- The running face of the seal at a turning robot joint.
- Datum: the joint's axis and the housing's front face.
- Recess in the painted aluminium housing: Ø94.2, 0.8 deep. Its flat floor reaches in to about Ø90.9.
- An output flange of Ø87.9 turns in front of the housing, and ends 0.1 short of its front face. It is fitted first, so the ring must pass over it.
- A bearing ring of Ø90 lies 1.0 behind the front face and must not be touched.
- In front, a soft gasket turns with the next link and presses on the ring with about 40 N. It needs a flat face level with the housing's front.
- Motion: up to 135°/s, ±360°, for five years without grease.
- Splashes, 10 to 40 °C.
- 1,200 a year.

Foam would wear if it rubbed on the housing, so a hard, slippery ring goes between. Acetal runs dry on aluminium and takes up little water.

The duty is light. The speed is 2.36 rad/s × 46 mm = 0.11 m/s. The 40 N spread over a contact about 1.4 wide give 0.1 MPa. With a friction of 0.2, the drag is 0.2 × 40 × 0.046 = 0.4 Nm.

The ring is 0.8 thick, as deep as the recess, so its face is level with the housing's front. It is Ø88.3 inside and Ø93.7 outside. That leaves 0.18 a side to slip it over the flange, and 0.25 to the recess's wall once it lies behind the flange, so it can't bind. Over the bearing it stays 0.2 clear.

A plain flat ring needs no tool: it is laser-cut from sheet.

The model, in build123d:

```python
"""Large sliding ring. Seals a turning seam: it runs on the floor of the housing's recess"""

import math
from dataclasses import dataclass
from build123d import *

@dataclass(frozen=True)
class Size:
    """One size of joint. Its housing's z runs from the output to the cap, and x out through the side port."""

    name: str
    r: float  # barrel
    band: float  # radius at the seams
    nose: float  # port axis to the output face
    top: float  # port axis to the top of the cap
    neck: float  # joint axis to the port's band
    seam: float  # height of the cap's seam on the axis
    slant: float  # of that seam
    gear: int
    cup_d: float
    cup_length: float
    cup_pcd: float
    cup_screws: int
    cup_thread: int
    gear_width: float
    gear_pcd: float
    gear_screws: int
    stator_d: float  # the ring gear has the same diameter
    stator_bore: float
    stack: float
    roller_d: float  # crossed roller bearing
    race_d: float  # its inner ring
    case_screws: int
    output_pcd: float
    output_screws: int
    seam_screws: int
    brake_d: float
    rated: float  # Nm; no more than the gear set's rating. Less 0.055 Nm of seal drag, and at 70 %, the motors give 61, 31.4 and 9
    peak: float

    seat = property(lambda j: j.band - BAND_THICK)
    spigot = property(lambda j: j.seat - LIP_WALL)
    case_r = property(lambda j: j.stator_d / 2 + CASE_WALL)
    stack_at = property(lambda j: STACK_END - j.stack)
    coil_floor = property(lambda j: j.stack_at - END_TURN - 1)  # the middle wall's back, under the end turns
    dowel_angle = property(lambda j: 360 / j.seam_screws * (j.seam_screws // 4))  # on the flank, between two seam screws
    case_pcd = property(lambda j: j.roller_d - 7)
    boss_d = property(lambda j: math.ceil(j.cup_pcd + CAP_HEAD[j.cup_thread][0]))  # the flexspline's boss
    pilot_d = property(lambda j: j.stator_d + 1)  # the output bearing's spigot in the stator support
    o_ring = property(lambda j: (j.pilot_d + 3, 1))
    lead_r = property(lambda j: j.stator_d / 2 - 0.6)  # where the motor's wires pass the rear plate and the brake
    wall = property(lambda j: ROLLER_BACK + j.cup_length)  # output face to the stator support's middle wall


LARGE = Size("Large", r=50, band=48.5, nose=61, top=82, neck=58, seam=38, slant=25,
             gear=20, cup_d=51, cup_length=28, cup_pcd=24, cup_screws=8, cup_thread=5, gear_width=7.5, gear_pcd=62, gear_screws=16, stator_d=70, stator_bore=44, stack=20,
             roller_d=90, race_d=64, case_screws=12, output_pcd=54, output_screws=16, seam_screws=12, brake_d=56, rated=52, peak=82)
BAND_THICK = 1.5
LIP_WALL = 3
SLIDING_RING = 0.8
ROLLER_BACK = 14
CASE_WALL = 2.2
STACK_END = 33.5
END_TURN = 3.5
CAP_HEAD = {2: (3.8, 1.5), 2.5: (4.5, 2), 3: (5.5, 2.5), 4: (7, 3), 5: (8.5, 4), 6: (10, 5)}  # ISO 4762: head and key
j = LARGE
j = j
thick = SLIDING_RING
play = 0.15

with BuildPart() as washer:
    with BuildSketch():
        Circle(j.seat - play)
        Circle(j.spigot + play, mode=Mode.SUBTRACT)
    extrude(amount=thick)

result = washer.part
```
